Two cameras look out of a weatherproof head through this front plate, of which 30 are made a year. From its centre, seen from the front, the visible camera's axis is 55 mm to the left and the thermal imager's 55 mm to the right. The left one looks through a glass disc 88 mm in diameter and 3 mm thick, bonded in from behind, that needs 78 mm clear. The right one has a tubular hood of 66 mm outside diameter with a 78 mm flange in front. The plate lies behind a frame with an opening of 262 x 120 mm, whose back has M3 threads 5 mm deep at (±139, ±35) and (0, ±68) mm. The case around it is 292 x 150 mm inside, with 16 mm corners. It sees rain and sun but no load, and must not throw reflections into the lenses.

With no load to carry, the glass sets the thickness. A 4 mm plate has room for a seat 90 mm across and 2 mm deep in its back, and keeps a 2 mm lip in front. The glass overlaps the 78 mm opening by 5 mm all round, which is the bonding width.

The hood passes through a plain 66.1 mm hole, and its flange bonds to the front. Between the hood's hole and the glass seat 32 mm of metal remain.

The outline is 288 x 146 mm with 14 mm corners: 2 mm clear of the case, and 13 mm behind the frame on every side, wide enough for sealant. Six 3.4 mm holes let M3 screws in from behind, so none shows in front.

The stepped seat calls for milling. The 6061-T6 sheet is taped down with its back up, and one set-up cuts seat, openings and outline. It is painted black against reflections, with the hood's hole masked: a coat of 0.05 mm on its wall would take up all of the hood's 0.1 mm of play.

The part in OpenSCAD (millimetres):

```openscad
// Faceplate.

$fn = 180;

CLEARANCE_3 = 3.4;  // M3
HEAD_W = 296;
HEAD_H = 154;
HEAD_R = 18;
LENS_X = 55;
WINDOW_D = 78;
FACEPLATE_T = 4;
RING_D = 66;
FACEPLATE_SCREWS = [[139, 35], [139, -35], [-139, 35], [-139, -35], [0, 68], [0, -68]];
eps = 0.01;

module rounded_rectangle(w, h, r) {
    offset(r = r)
        square([w - 2 * r, h - 2 * r], center = true);
}

// Holes right through the plate.
module drill(d, spots) {
    for (p = spots)
        translate([p[0], p[1], -FACEPLATE_T - eps])
            cylinder(d = d, h = FACEPLATE_T + 2 * eps);
}

difference() {
    translate([0, 0, -FACEPLATE_T])
        linear_extrude(height = FACEPLATE_T)
            rounded_rectangle(HEAD_W - 8, HEAD_H - 8, HEAD_R - 4);
    drill(WINDOW_D, [[-LENS_X, 0]]);
    // seat of the glass
    translate([-LENS_X, 0, -FACEPLATE_T - eps])
        cylinder(d = WINDOW_D + 12, h = 2 + eps);
    drill(RING_D + 0.1, [[LENS_X, 0]]);
    drill(CLEARANCE_3, FACEPLATE_SCREWS);
}
```
